Two picking belts in a robot hand must run at equal speed in opposite directions from one motor. This piece sits on the motor's 4 mm shaft, which has a flat 1.5 mm from its axis. It drives one belt's roller through a 3 mm round belt on an 18 mm pitch diameter, and the other through an acetal gear of 24 teeth, module 1, at 24 mm between axes. Below the plate above it, the round belt's centre lies at 4 mm and the gear mesh from 8 to 13 mm; a shelf follows at 16 mm. At most 0.3 N m passes, half of it through the teeth, at about 430 rpm. No grease is allowed near the fruit. Fifty a year.

Equal and opposite speed asks for the same tooth count, so this gear also has 24 teeth of module 1, 5 mm wide. The tooth force is small: 0.15 / 0.012 = 12.5 N. Running dry decides the material. Stainless steel against acetal needs no grease and doesn't rust.

Gear and pulley are one piece, 12 mm high, so a single flat on the shaft drives both. The pulley is 19 mm across, smaller than the gear's 21.5 mm root circle, so the hob runs out over it without touching. Its groove has a 2 mm radius for the 1.5 mm radius of the belt.

The blank is turned, the D-shaped bore broached with 0.03 mm of play all round for retaining compound, and the teeth hobbed last.

The part in FreeCAD (millimetres):

```python
"""Motor gear, about the shaft's axis. The underside of the plate above it is at z = -8."""

import math
import FreeCAD as App
import Part
from FreeCAD import Vector


def sin(a):
    return math.sin(math.radians(a))


def cos(a):
    return math.cos(math.radians(a))


def tan(a):
    return math.tan(math.radians(a))


REAMED_OVER = 0.03
JOURNAL = 4
FLAT = 1.5
GEAR_MODULE = 1
GEAR_TEETH = 24
GEAR_Z = (-21, -16)
BACKLASH = 0.2
PULLEY_D, PULLEY_Z, PULLEY_PITCH, GROOVE_D, CORD_D = 19, (-15, -9), 18, 4, 3
CORD_Z = sum(PULLEY_Z) / 2


def flatted_bore():
    """The bore for a 4 mm shaft with a flat, and play for the retaining compound."""
    height = -GEAR_Z[0]
    hole = Part.makeCylinder(JOURNAL / 2 + REAMED_OVER, height, Vector(0, 0, GEAR_Z[0]))
    keep = Part.makeBox(JOURNAL + FLAT + REAMED_OVER, 2 * JOURNAL, height,
                        Vector(-JOURNAL, -JOURNAL, GEAR_Z[0]))
    return hole.common(keep)


def spur_gear(teeth):
    """Involute teeth of 20 degrees, one of them on +x."""
    pitch = GEAR_MODULE * teeth / 2
    base, root, tip = pitch * cos(20), pitch - 1.25 * GEAR_MODULE, pitch + GEAR_MODULE

    def flank(r, k, s):
        lean = math.degrees(math.acos(min(base / r, 1)))
        half = 90 / teeth - math.degrees(BACKLASH / 2 / pitch - tan(20) + tan(lean)) - 20 + lean
        a = 360 * k / teeth + s * half
        return Vector(r * cos(a), r * sin(a), GEAR_Z[0])

    radii = (root, pitch - 0.3 * GEAR_MODULE, tip)
    edges = []
    for k in range(teeth):
        edges += [
            Part.Arc(*[flank(r, k, -1) for r in radii]).toShape(),
            Part.LineSegment(flank(tip, k, -1), flank(tip, k, 1)).toShape(),
            Part.Arc(*[flank(r, k, 1) for r in radii[::-1]]).toShape(),
            Part.LineSegment(flank(root, k, 1), flank(root, (k + 1) % teeth, -1)).toShape(),
        ]
    return Part.Face(Part.Wire(edges)).extrude(Vector(0, 0, GEAR_Z[1] - GEAR_Z[0]))


def pulley(low):
    """A pulley for a round belt, from that height up."""
    body = Part.makeCylinder(PULLEY_D / 2, PULLEY_Z[1] - low, Vector(0, 0, low))
    groove = Part.makeTorus((PULLEY_PITCH - CORD_D + GROOVE_D) / 2, GROOVE_D / 2, Vector(0, 0, CORD_Z))
    return body.cut(groove)


gear = spur_gear(GEAR_TEETH).fuse(pulley(GEAR_Z[1])).removeSplitter()
gear = gear.cut(flatted_bore()).removeSplitter()

result = gear
Part.show(result)
```
